The base carries a robot's turning arm on the bench and houses its waist motor and cables; x runs forward from the waist axis, heights count from the bench, and 233 N m of twist and 213 N m of tilt act on it. It takes four M8 bolts on a 160 mm square; a reducer (142 mm outside, 96 pilot, twelve M5 on a 132 circle) seated at 156; a motor plate hung at 123 by M5 screws at x −54.7 and −39.7, y ±39; a box on a rear face at x −76 (124 wide, heights 18 to 184, M4 at y ±55, heights 28, 88, 174); a 193 mm floor plate; a cable bar with M4 at x 32, y ±84.5, height 14.5; and, in its top at 191, a stop dog 11.6 wide, sunk 7.5, sliding 95° each way at 81 radius. The rear face also takes M4 earth screws at y 52.5, heights 52 and 130, and at y −52.5, height 52, and a junction board with M3 at y ±40, height 173.5, and y −10, height 152; the left side (+y) takes two M4 cable tie mounts at x 0, heights 40 and 90, and the top a 6 mm zeroing pin at x 92, y 0. We need 1,200 a year.

The load is small for a part of this size: even with the wall opened by a rear window and taken as a plain strip of 470 × 12 mm, 233 N m of twist gives 10 MPa. Stiffness, and depth for threads, settle the 12 mm wall.

A closed drum with a deck across it would be slow to mill from solid, so at 1,200 a year I cast it in A356 in a metal die with a core. The core is held through the floor, the top and a 94 mm wide rear window. The motor later goes in by that window.

The deck is 11 mm thick, and the motor's pads hang from it. Near the top the wall thickens inward to a ledge 13 mm high, because the dog's groove is cut 7.5 mm into it and 5.5 mm must stay underneath.

The foot is 204 mm square and 16 mm thick, with two 6 mm reamed holes for locating pins. The faces that locate other parts are machined; the rest stays as cast and is painted.

The model, in build123d:

```python
"""Base."""

from functools import cache
from math import asin, atan2, cos, degrees, hypot, pi, radians, sin, sqrt, tan
from typing import NamedTuple
from build123d import *

X, Y, Z = Vector(1, 0, 0), Vector(0, 1, 0), Vector(0, 0, 1)
LEFT, RIGHT = 1, -1
SIDES = (LEFT, RIGHT)


def polar(radius, angle, centre=(0, 0)):
    return centre[0] + radius * cos(radians(angle)), centre[1] + radius * sin(radians(angle))


def bolt_circle(diameter, count, start=0, centre=(0, 0)):
    return [polar(diameter / 2, start + k * 360 / count, centre) for k in range(count)]


def fanned(radius, angles):
    return tuple(polar(radius, angle) for angle in angles)


def mirrored(*points):
    """Each point, and its twin on the other side of the first coordinate's zero."""
    return [(side * a, b) for a, b in points for side in SIDES]


def on_y(y, points):
    return [Vector(x, y, z) for x, z in points]


def on_z(z, points):
    return [Vector(x, y, z) for x, y in points]


def on_plane(plane, points, height=0):
    return [plane.from_local_coords((a, b, height)) for a, b in points]


def facing(way, origin=(0, 0, 0)):
    """The plane through origin that looks along way."""
    return Plane(origin, x_dir=X if abs(way.X) < 1e-9 else Y, z_dir=way)


def leaning(angle):
    """Straight up, leaned forward by angle."""
    return Z.rotate(Axis.Y, angle)


UPPER_ARM = 235
ELBOW_OFFSET = 50
FOREARM = 275
STOCK = 1.5
DRAFT = 1
CORE_PRINT = 18
LEAD_IN = 0.5
PITCH = {3: 0.5, 4: 0.7, 5: 0.8, 6: 1, 8: 1.25, 10: 1}
CLEARANCE = {3: 3.4, 4: 4.5, 5: 5.5, 6: 6.6, 8: 9}
JIG_POINT = 118


class Reducer(NamedTuple):
    """Silk-hat strain-wave unit: the flexspline's flange stands on z = 0, the circular spline's face is at z = length."""

    size: int
    ratio: int
    outside: float
    ring_circle: float
    ring_screws: int
    ring: float
    output: float
    output_circle: float
    output_screws: int
    screw: int
    length: float
    pilot: float
    pilot_height: float
    teeth: float
    shaft: float
    bore: float
    shaft_length: float
    rated: float
    peak: float
    grams: int
    ports: tuple = ()  # where grease goes in and comes out

    @property
    def ring_holes(self):
        return bolt_circle(self.ring_circle, self.ring_screws)

    @property
    def output_holes(self):
        return bolt_circle(self.output_circle, self.output_screws, 180 / self.output_screws)

    @property
    def thread_depth(self):
        return 2.5 * self.screw


class Pulley(NamedTuple):
    """HTD pulley with one rim, which stands on z = 0. It slides over its key up to the shaft's shoulder, and two set screws lock it there."""

    pitch: int
    teeth: int
    bore: float

    @property
    def radius(self):
        return self.teeth * self.pitch / (2 * pi) - HTD[self.pitch].cord

    @property
    def screw_tips(self):
        """One on the key, one on the shaft a quarter turn on; each lies under a tooth gap."""
        key, middle = SHAFT_KEY[self.bore], Z * HTD[self.pitch].width / 2
        tips = ((0, self.bore / 2 - key.in_shaft + key.size), (self.teeth // 4 * 360 / self.teeth, self.bore / 2))
        return [Plane(middle, Z, (*polar(1, angle), 0)).offset(radius) for angle, radius in tips]


class ParallelKey(NamedTuple):
    """DIN 6885 A: its square, the depths of its seats in shaft and hub, and its length."""

    size: int
    in_shaft: float
    in_hub: float
    length: int

    @property
    def name(self):
        return f"Key {self.size}x{self.size}x{self.length}"


class Profile(NamedTuple):
    cord: float
    groove: float
    depth: float
    back: float
    belt: float
    rim: float
    width: float
    tip: float
    screw: int


HTD = {3: Profile(0.38, 1.8, 1.2, 1.3, 6, 0.8, 8.6, 0.26, 3), 5: Profile(0.57, 3.2, 2.1, 1.8, 9, 1.5, 13.4, 0.43, 4)}
KEY_3, KEY_4, KEY_5 = ParallelKey(3, 1.8, 1.4, 8), ParallelKey(4, 2.5, 1.8, 8), ParallelKey(5, 3, 2.3, 12)
SHAFT_KEY = {8: KEY_3, 12: KEY_4, 14: KEY_5, 25: KEY_3, 45: KEY_5}  # 3 on 8 is the servo makers' size; the thin hollow shafts take small keys
WAIST_PORTS, ROLL_PORTS = (37, (22.5, -22.5)), (26.5, (135, 0))  # radius and angles
GEAR_1 = Reducer(32, 50, 142, 132, 12, 22, 115, 100, 16, 5, 44, 96, 10, 82, 45, 36, 29, 99, 281, 3500, fanned(*WAIST_PORTS))
GEAR_3 = Reducer(20, 100, 90, 84, 12, 12, 70, 62, 16, 3, 26, 50, 2, 51, 12, 0, 12, 52, 107, 720, fanned(29, (0, 180)))
GEAR_4 = Reducer(17, 50, 80, 74, 12, 11, 62, 54, 8, 3, 22, 54, 4, 44, 25, 19, 20, 21, 44, 520, fanned(*ROLL_PORTS))
GEAR_5 = Reducer(14, 80, 70, 64, 8, 10, 54, 46, 6, 3, 20.5, 40, 0.5, 36, 8, 0, 10.3, 10, 30, 340, fanned(20, (90, 270)))
WAIST_PULLEY, SMALL_PULLEY = Pulley(5, 25, 14), Pulley(3, 30, 8)
BELTS = {  # motor's pulley, driven pulley, pitch length
    "J1": (WAIST_PULLEY, Pulley(5, 40, GEAR_1.shaft), 300),
    "J3": (SMALL_PULLEY, Pulley(3, 38, GEAR_3.shaft), 324),
    "J4": (SMALL_PULLEY, Pulley(3, 40, GEAR_4.shaft), 189),
    "J5": (SMALL_PULLEY, Pulley(3, 21, GEAR_5.shaft), 267),
    "J6": (SMALL_PULLEY, SMALL_PULLEY, 375),
}


def centre_distance(small, large, length):
    half = (length - (small.teeth + large.teeth) * small.pitch / 2) / 4
    return half + sqrt(half**2 - (large.radius - small.radius) ** 2 / 2)


SPAN = {axis: centre_distance(*belt) for axis, belt in BELTS.items()}
PLATE = 4
WAIST_PLATE = 5
WAIST_SLOTS = [(x, side * 39) for x in (13, 28) for side in SIDES]


class Stop(NamedTuple):
    """An arc groove: its radius, and the angles at which the pin in it touches the buffer at each end.

    give: how far the pin presses each buffer in before it bears on the groove's end.
    """

    radius: float
    start: float
    end: float
    pin: float
    groove: float = 12
    give: tuple = (3, 3)

    @property
    def buffers(self):
        beyond = 2 * degrees(asin((self.pin + GROOVE_BUFFER) / 4 / self.radius))
        return fanned(self.radius, (self.start - beyond, self.end + beyond))

    @property
    def track(self):
        before, after = [degrees((give - (self.groove - self.pin) / 2) / self.radius) for give in self.give]
        return self.radius, self.start - before, self.end + after


STOP_DEPTH = 7.5
GROOVE_BUFFER = 12
DOG_RADIUS = 81
DOG_HALF = 8
DOG_TRAVEL = 95
DOG_WIDTH = 11.6
BASE_STOP = Stop(DOG_RADIUS, -DOG_TRAVEL - DOG_HALF, DOG_TRAVEL + DOG_HALF, DOG_WIDTH)
ZERO_PIN = 6
ZERO_DEPTH = 6
ZERO = {"J1": (92, 0, 0), "J2": (89, 245, -105), "J3": (70, 180, 0), "J4": (47, 90, 0), "J5": (37, 125, 0)}


def zero_hole(axis, centre=(0, 0)):
    return polar(*ZERO[axis][:2], centre)


DRUM, DRUM_WALL, BASE_TOP = 98, 12, 191
FOOT, FOOT_HEIGHT, FOOT_HOLES, FOOT_DOWELS = 204, 16, mirrored((80, 80), (80, -80)), [(60, 92), (-60, -92)]
DECK_UNDER, DECK_TOP, WAIST_PADS, STOP_LEDGE = 145, 156, 123, 178
BOTTOM_OPENING = 168
BOTTOM_PLATE = 193
BOTTOM_RECESS = 8
BOTTOM_SCREWS = bolt_circle(181, 4, 45)
BRIDGE_LEVEL = 14.5
BRIDGE_WIDTH = 15
BRIDGE_LENGTH = 178
BRIDGE_X = 32
BRIDGE_SCREWS = [(BRIDGE_X, side * 84.5) for side in SIDES]
BOX_FACE = -76
BOX_WIDTH = 124
BOX_BOTTOM = 18
BOX_TOP = 184
BOX_SCREWS = mirrored((55, 174), (55, 88), (55, 28))
BOX_WINDOW, BOX_SILL = 94, 22
EARTH_SCREWS = [(-52.5, 52), (-52.5, 130), (52.5, 52)]
BOARD_HEIGHT = 163
BOARD_HOLES = [(40, 10.5), (-40, 10.5), (10, -11)]
FORK_OUT = 62
ARM_COVER_LEAN = 17
ARM_HEAD = ((0, UPPER_ARM), 64)
ARM_TAIL = (polar(SPAN["J3"], 270 - ARM_COVER_LEAN, ARM_HEAD[0]), 44)
ARM_MOTOR_FACE = 48
ROLL_PADS = 28
FOREARM_PADS = 50
BASE_TIES = [(0, 90), (0, 40)]
BOX_SEAT = Plane((BOX_FACE, 0, 0), x_dir=-Y, z_dir=-X)
BOARD_SEAT = Plane((BOX_FACE, 0, BOARD_HEIGHT), x_dir=-Y, z_dir=-X)
MOTOR_SEAT = {
    "J1": Plane((-SPAN["J1"], 0, WAIST_PADS - WAIST_PLATE), X, Z),
    "J2": Plane((0, ARM_MOTOR_FACE, 0), -X, Y),
    "J3": Plane(on_y(-FORK_OUT, [ARM_TAIL[0]])[0], leaning(ARM_COVER_LEAN), -Y),
    "J4": Plane((ROLL_PADS - PLATE, 0, ELBOW_OFFSET - SPAN["J4"]), Z, X),
    "J5": Plane((FOREARM - SPAN["J5"], -FOREARM_PADS, 0), X, -Y),
    "J6": Plane((FOREARM - SPAN["J6"], FOREARM_PADS, 0), X, Y),
}


def outline(*corners):
    """A polygon through (x, y) or (x, y, corner radius)."""
    with BuildSketch() as sketch:
        Polygon(*[corner[:2] for corner in corners], align=None)
        for x, y, *radius in corners:
            if radius:
                fillet(sketch.vertices().sort_by_distance((x, y, 0))[0], radius[0])
    return sketch.sketch


def oblong(x0, x1, y0, y1, radius=0):
    return outline(*[(x, y, radius) if radius else (x, y) for x, y in ((x0, y0), (x1, y0), (x1, y1), (x0, y1))])


def centred(width, height, radius=0, centre=(0, 0)):
    return oblong(centre[0] - width / 2, centre[0] + width / 2, centre[1] - height / 2, centre[1] + height / 2, radius)


def disc(radius, centre=(0, 0)):
    with BuildSketch() as sketch:
        with Locations(centre):
            Circle(radius)
    return sketch.sketch


def slot(length, width, angle=0):
    with BuildSketch() as sketch:
        SlotOverall(length, width, rotation=angle)
    return sketch.sketch


def arc_slot(radius, start, end, width):
    with BuildSketch() as sketch:
        with BuildLine(mode=Mode.PRIVATE):
            middle = CenterArc((0, 0), radius, start, end - start)
        SlotArc(middle, width)
    return sketch.sketch


def pear(head, tail, inset=0):
    """Two circles, each (centre, radius), and their common tangents."""
    (a, ra), (b, rb) = head, tail
    ra, rb = ra - inset, rb - inset
    along = degrees(atan2(b[1] - a[1], b[0] - a[0]))
    spread = 90 - degrees(asin((ra - rb) / hypot(b[0] - a[0], b[1] - a[1])))
    with BuildSketch() as sketch:
        with BuildLine():
            ThreePointArc(*[polar(ra, along + turn, a) for turn in (spread, 180, -spread)])
            ThreePointArc(*[polar(rb, along + turn, b) for turn in (-spread, 0, spread)])
            for turn in (spread, -spread):
                Line(polar(ra, along + turn, a), polar(rb, along + turn, b))
        make_face()
    return sketch.sketch


def prism(sketch, start, end, plane=Plane.XY, taper=0):
    """The sketch on a plane, from start to end along its normal."""
    with BuildPart() as part:
        extrude(sketch, end - start, taper=taper)
    return plane.offset(start) * part.part


def slab(sketch, y0, y1, taper=0):
    """A side view (x, z) from y0 to y1, narrowing toward y1."""
    if y1 < y0:
        return prism(sketch, -y0, -y1, Plane.XZ, taper)
    return prism(sketch, y0, y1, Plane.XZ, taper).mirror(Plane.XZ)


def drafted(sketch, half):
    """A side view drawn both ways from the parting at y = 0."""
    return slab(sketch, 0, half, DRAFT) + slab(sketch, 0, -half, DRAFT)


def rod(diameter, start, end, plane=Plane.XY, centre=(0, 0), taper=0):
    return prism(disc(diameter / 2, centre), start, end, plane, taper)


def turned(*corners):
    """A half section (radius, z) revolved about z."""
    with BuildPart() as part:
        revolve(Plane.XZ * outline(*corners), Axis.Z)
    return part.part


def cut(*shapes):
    add(shapes, mode=Mode.SUBTRACT)


class Cut(NamedTuple):
    """A machined feature. It opens toward way, goes depth below its points and clears the metal to above over them."""

    kind: str
    name: str
    way: Vector
    points: list
    size: float | tuple
    depth: float = 0
    above: float = 0
    point: float = 140
    pitch: float = 0


def faced(name, way, centre, width, height, above=4):
    return Cut("face", name, way, [Vector(centre)], (width, height, 0), 0, above)


def pocketed(name, way, centre, width, height, radius, above=4):
    return Cut("pocket", name, way, [Vector(centre)], (width, height, radius), 0, above)


def recessed(name, way, centre, diameter, depth, above=0):
    return Cut("recess", name, way, [Vector(centre)], diameter, depth, above)


def bored(name, way, centre, diameter, depth):
    """An H7 seat with a lead-in."""
    return Cut("seat", name, way, [Vector(centre)], diameter, depth)


def spotted(name, way, points, diameter, above=3):
    return Cut("spot", name, way, points, diameter, 0, above)


def drilled(name, way, points, diameter, depth, above=0):
    return Cut("drill", name, way, points, diameter, depth, above)


def reamed(name, way, points, diameter, depth, above=0):
    return Cut("ream", name, way, points, diameter, depth, above)


def tapped(name, way, points, thread, depth, above=0, pitch=0):
    return Cut("tap", name, way, points, thread, depth, above, pitch=pitch or PITCH[thread])


def stop_groove(way, centre, stop):
    """The groove and the seats of its two buffers; the angles are those of a view from the right or from above."""
    if way == Y:
        stop = stop._replace(start=-stop.end, end=-stop.start, give=stop.give[::-1])
    seats = on_plane(facing(way, centre), stop.buffers, -STOP_DEPTH)
    return [spotted("stop buffers", way, seats, GROOVE_BUFFER - 0.2, STOP_DEPTH + 0.5), Cut("groove", "stop groove", way, [Vector(centre)], stop, STOP_DEPTH, 0.5)]


def pilot_hole(feature):
    """Diameter and full depth of the drill that makes or starts a hole."""
    if feature.kind == "tap":
        return round(feature.size - feature.pitch, 1), feature.depth + 2 * feature.pitch
    if feature.kind == "ream":
        return round(feature.size - 0.2, 1), feature.depth + (0.05 if feature.point == JIG_POINT else 1)
    return feature.size, feature.depth


def removed(feature):
    """The room that one copy of a feature takes, about its own point."""
    if feature.kind in ("face", "pocket"):
        return prism(centred(*feature.size), 0, feature.above)
    if feature.kind == "groove":
        return prism(arc_slot(*feature.size.track, feature.size.groove), -feature.depth, feature.above)
    if feature.kind in ("line", "back"):
        return rod(feature.size[0], -feature.depth, 0)
    if feature.kind == "key":
        return prism(slot(*feature.size[::-1], 90), -feature.depth, feature.above)
    if feature.kind == "bed":
        rim, stop, screws = feature.size
        box = rim.bounding_box()
        return facing(feature.way).location.inverse() * plate(oblong(box.min.X - 1, box.max.X + 1, box.min.Y - 1, box.max.Y + 1), -feature.above, (stop, screws))
    radius, floor, top = feature.size / 2, -feature.depth, feature.above
    if feature.kind in ("recess", "spot"):
        return rod(feature.size, floor, top)
    if feature.kind in ("seat", "mouth"):
        return turned((0, floor), (radius, floor), (radius, -LEAD_IN), (radius + LEAD_IN, 0), (0, 0))
    drill, depth = pilot_hole(feature)
    step = [(drill / 2, floor), (radius, floor)] if feature.kind != "drill" else []
    return turned((0, -depth - drill / 2 / tan(radians(feature.point / 2))), (drill / 2, -depth), *step, (radius, top), (0, top))


def machine(features):
    rooms = [(feature, removed(feature)) for feature in features]
    add([room.moved(facing(feature.way, point).location) for feature, room in rooms for point in feature.points], mode=Mode.SUBTRACT)


def plate(sketch, sheet, *holes):
    """A flat blank with holes, each (diameter, points)."""
    with BuildPart() as part:
        with BuildSketch():
            add(sketch)
            for diameter, points in holes:
                with Locations(*points):
                    Circle(diameter / 2, mode=Mode.SUBTRACT)
        extrude(amount=sheet)
    return part.part


@cache
def base_skin():
    """The outside as cast: drum, flat for the box, square foot."""
    back, top = BOX_FACE - 2.5, BASE_TOP + 3
    with BuildPart() as part:
        add(rod(2 * DRUM, 5, top + 1))
        add(drafted(outline((back, 0), (110, 0), (110, top), (-110, top), (-110, BOX_TOP + 2), (back, BOX_TOP + 2)), DRUM + 1), mode=Mode.INTERSECT)
        add(drafted(oblong(-FOOT / 2, FOOT / 2, -3, FOOT_HEIGHT, 3), FOOT / 2) & prism(centred(FOOT + 2, FOOT + 2, 16), -4, FOOT_HEIGHT + 1))
    return part.part


@cache
def base_room():
    """The core: motor room under the deck, reducer well over it"""
    inside = 2 * (DRUM - DRUM_WALL)
    pads = [(x - SPAN["J1"], y) for x, y in WAIST_SLOTS]
    with BuildPart() as part:
        add(rod(inside, FOOT_HEIGHT + 2, DECK_UNDER))
        add(rod(inside, DECK_TOP + STOCK, STOP_LEDGE))
        fillet(part.edges().filter_by(GeomType.CIRCLE), 3)
        split(bisect_by=Plane.YZ.offset(BOX_FACE + 12))
        add(rod(BOTTOM_OPENING + 4, -CORE_PRINT, BOTTOM_RECESS - STOCK))
        add(prism(disc(BOTTOM_OPENING / 2) & oblong(BOX_FACE + 12, DRUM, -DRUM, DRUM), 0, BOX_SILL))
        add(rod(GEAR_1.pilot - 2 * STOCK, DECK_UNDER - 1, BASE_TOP))
        add(rod(GEAR_1.outside - 1, DECK_TOP + STOCK, BASE_TOP + CORE_PRINT))
        add(prism(oblong(-BOX_WINDOW / 2, BOX_WINDOW / 2, BOX_SILL, DECK_UNDER + 0.5, 5), -20, CORE_PRINT, BOX_SEAT))
        for first, second in (pads[::2], pads[1::2]):
            cut(prism(pear((first, 7), (second, 7)), WAIST_PADS - STOCK, DECK_UNDER + 1))
    return part.part


BASE_CUTS = [  # foot, reducer seat, motor pads and box face
    faced("foot", -Z, (0, 0, 0), FOOT + 4, FOOT + 4),
    recessed("bottom plate", -Z, (0, 0, 0), BOTTOM_PLATE + 1, BOTTOM_RECESS),
    tapped("bottom plate", -Z, on_z(BOTTOM_RECESS, BOTTOM_SCREWS), 4, 8.5),
    drilled("foot bolts", -Z, on_z(0, FOOT_HOLES), CLEARANCE[8], FOOT_HEIGHT),
    reamed("locating pins", -Z, on_z(0, FOOT_DOWELS), ZERO_PIN, 10),
    pocketed("cable bridge", -Z, (BRIDGE_X, 0, BRIDGE_LEVEL), BRIDGE_WIDTH + 1, BRIDGE_LENGTH + 1, 7.5, BRIDGE_LEVEL - BOTTOM_RECESS + 2),
    tapped("cable bridge", -Z, on_z(BRIDGE_LEVEL, BRIDGE_SCREWS), 4, 9.5),
    spotted("motor pads", -Z, on_plane(MOTOR_SEAT["J1"], WAIST_SLOTS + [(x + 7.5, y) for x, y in WAIST_SLOTS[:2]], WAIST_PLATE), 17),
    tapped("motor plate", -Z, on_plane(MOTOR_SEAT["J1"], WAIST_SLOTS, WAIST_PLATE), 5, 10),
    faced("top rim", Z, (0, 0, BASE_TOP), 2 * DRUM + 4, 2 * DRUM + 4),
    recessed("reducer well", Z, (0, 0, BASE_TOP), GEAR_1.outside + 2, BASE_TOP - DECK_TOP),
    bored("reducer pilot", Z, (0, 0, DECK_TOP), GEAR_1.pilot, DECK_TOP - DECK_UNDER + 1),
    tapped("reducer", Z, on_z(DECK_TOP, GEAR_1.ring_holes), 5, 12.5),
    spotted("foot bolts", Z, on_z(FOOT_HEIGHT - 2.5, FOOT_HOLES), 18),
    *stop_groove(Z, (0, 0, BASE_TOP), BASE_STOP),
    reamed("J1 zero", Z, on_z(BASE_TOP, [zero_hole("J1")]), ZERO_PIN, ZERO_DEPTH),
    pocketed("box face", -X, (BOX_FACE, 0, (BOX_BOTTOM + BOX_TOP + 1) / 2), BOX_WIDTH + 26, BOX_TOP - BOX_BOTTOM + 2, 10),
    tapped("box", -X, on_plane(BOX_SEAT, BOX_SCREWS), 4, 8),
    tapped("earth", -X, on_plane(BOX_SEAT, EARTH_SCREWS), 4, 13.5),
    tapped("board", -X, on_plane(BOARD_SEAT, BOARD_HOLES), 3, 5.5),
    tapped("tie mounts", Y, on_y(DRUM, BASE_TIES), 4, 7),
]


@cache
def make_base():
    with BuildPart() as part:
        add(base_skin())
        cut(base_room())
        machine(BASE_CUTS)
    return part.part


result = make_base()
```
